The hull of a walk-behind digging tractor needs an upright lengthwise member inside it. Datum: the ground under the drive axle, y rearward, z up.
- Fits between end walls at y −566.6 and 186.6; top at z 420.
- Reaches down to the floor, a 1.9 mm sheet bolted on from below that comes off for service: z 184 at the front, 135 from y −465 to −395, 195 from −268 to −177, 142 from −60 to 70, 201 at the tail.
- Axle bearing at (0, 250): 46 mm opening. Boom pivot at (−420, 210): 49.7 mm spigot. Each has four M10 bolts on an 83 mm square.
- M12 torque-arm bolt at (123.8, 232.6), 1.9 kN.
- A 50.8 mm square tube crosses at (35.4, 378).
- A 3.4 mm cross wall has its rear face at y −262.
- A motor stand joins its left face, y −567 to −401.
- The pivot takes 8 kN from the boom's lift.
- Permanent part of the hull, in soil and rain. 40 a year.

Everything this member carries meets it square to one plane, so a flat plate does the job. I cut it by laser from 6.35 mm S355, with all holes in the same cut, so axle and boom pivot stay true to each other without a drilling jig.

The pivot load is modest at the hole: 8,000 N / (50 × 6.35 mm) = 25 MPa. The thickness is there for sideways stiffness between the walls.

Two 30 mm tabs at each end pass through the end walls and set the plate's height before welding. Two slots take the cross wall's tabs. They are 4.6 mm wide, and the tabs are pushed against the rear edge, which fixes the wall's position. The square hole is 0.4 mm wider than the tube, which lies in its lower rear corner. The lower edge follows the floor, with its corners rounded to match the floor's bends.

The model, in CadQuery:

```python
"""Spine. It runs the hull's whole length, and carries the digging motor's stand and the left end of the boom's pivot. It is drawn flat: x here is the tractor's y, y is its z, and the thickness runs along z to the tractor's left."""

import math
import cadquery as cq

THIN = 1.9
WALL = 3.42
HEAVY = 6.35
THIN_R = 2
CLEAR = {3: 3.2, 4: 4.5, 5: 5.5, 6: 6.6, 8: 9, 10: 11, 12: 13.5, 20: 20.3}
WELD_GAP = 0.2  # on each side of a piece that is slipped into another and welded
TAB_L = 30
TAB_Z = (250, 360)
TAB_PLAY = 0.2
TYRE_R = 250
AXLE_Z = TYRE_R
FRONT_Y = -570
TAIL_Y = 190
HULL_TOP = 420
KEEL = [(FRONT_Y, 179), (-526, 179), (-465, 130), (-395, 130), (-268, 191), (-177, 190), (-60, 137), (70, 137), (TAIL_Y, 197)]  # lower edge of the sides
FLOOR_LIFT = 3
SPINE_SLOT = 4.6
BULKHEAD_Y = -262
UNIT_BOLTS = 83
UNIT_WALL_HOLE = 46
HEAD_Y = -420
HEAD_Z = 210
TRUNNION_D = 50
LIFT_Z = 378
CROSS_Y = 10
CROSS_SIDE = 50.8
CROSS_WALL = 3.2
TRAVEL_TILT = 8
REACTION_R = 125
Z = cq.Vector(0, 0, 1)


def sin(angle):
    return math.sin(math.radians(angle))


def cos(angle):
    return math.cos(math.radians(angle))


def polar(r, angle, centre=(0, 0)):
    return centre[0] + r * cos(angle), centre[1] + r * sin(angle)


def grid(a, b, centre=(0, 0)):
    return [(centre[0] + i * a / 2, centre[1] + j * b / 2) for i in (1, -1) for j in (1, -1)]


def beside(points, gap):
    """The line that runs gap to the left of points."""
    ways = [(cq.Vector(*b) - cq.Vector(*a)).normalized() for a, b in zip(points, points[1:])]
    lefts = [Z.cross(w) for w in [ways[0], *ways, ways[-1]]]
    moved = [cq.Vector(*p) + (a + b) * (gap / (1 + a.dot(b))) for p, a, b in zip(points, lefts, lefts[1:])]
    return [(p.x, p.y) for p in moved]


REACTION = polar(REACTION_R, -TRAVEL_TILT, (0, AXLE_Z))
FLOOR_LINE = beside(KEEL, FLOOR_LIFT)


def floor_top():
    """The floor's upper face, between the front and the tail."""
    line = beside(floor_line(), THIN)
    return [*line[:-1], floor_end(line)]


def floor_end(line):
    (y0, z0), (y1, z1) = line[-2:]
    y = TAIL_Y - WALL
    return y, z0 + (z1 - z0) * (y - y0) / (y1 - y0)


def floor_line():
    """The floor's underside."""
    return [(FRONT_Y + WALL, FLOOR_LINE[0][1]), *FLOOR_LINE[1:-1], floor_end(FLOOR_LINE)]


foot = floor_top()
front, tail = foot[0][0], TAIL_Y - WALL

# the floor's line, with tabs at each end
spine = (
    cq.Workplane("XY")
    .polyline([*foot, (tail, HULL_TOP), (front, HULL_TOP)])
    .close()
    .extrude(HEAVY)
    .edges("|Z and (not (<X or >X))")
    .fillet(THIN_R + THIN)
)
tabs = (
    cq.Workplane("XY")
    .pushPoints([(u, z) for u in (front - WALL / 2, tail + WALL / 2) for z in TAB_Z])
    .rect(WALL, TAB_L)
    .extrude(HEAVY)
)
spine = spine.union(tabs)

# holes for half axle, torque arm and cross tube
cross_hole = (
    cq.Workplane("XY")
    .center(CROSS_Y + CROSS_SIDE / 2 - WELD_GAP, LIFT_Z + WELD_GAP)  # the tube lies in the hole's lower rear corner
    .rect(CROSS_SIDE + 2 * WELD_GAP, CROSS_SIDE + 2 * WELD_GAP)
    .extrude(HEAVY)
    .edges("|Z")
    .fillet(2 * CROSS_WALL)
)
spine = (
    spine.cut(cross_hole)
    .pushPoints([(0, AXLE_Z)])
    .circle(UNIT_WALL_HOLE / 2)
    .cutThruAll()
    .pushPoints([REACTION])
    .circle(CLEAR[12] / 2)
    .cutThruAll()
    .pushPoints([(BULKHEAD_Y - SPINE_SLOT / 2, z) for z in TAB_Z])
    .rect(SPINE_SLOT, TAB_L + TAB_PLAY)  # the bulkhead's tabs lie on the slots' rear edges
    .cutThruAll()
    .pushPoints([(HEAD_Y, HEAD_Z)])
    .circle(TRUNNION_D / 2)
    .cutThruAll()
    .pushPoints(grid(UNIT_BOLTS, UNIT_BOLTS, (0, AXLE_Z)) + grid(UNIT_BOLTS, UNIT_BOLTS, (HEAD_Y, HEAD_Z)))
    .circle(CLEAR[10] / 2)
    .cutThruAll()
)

result = spine
```
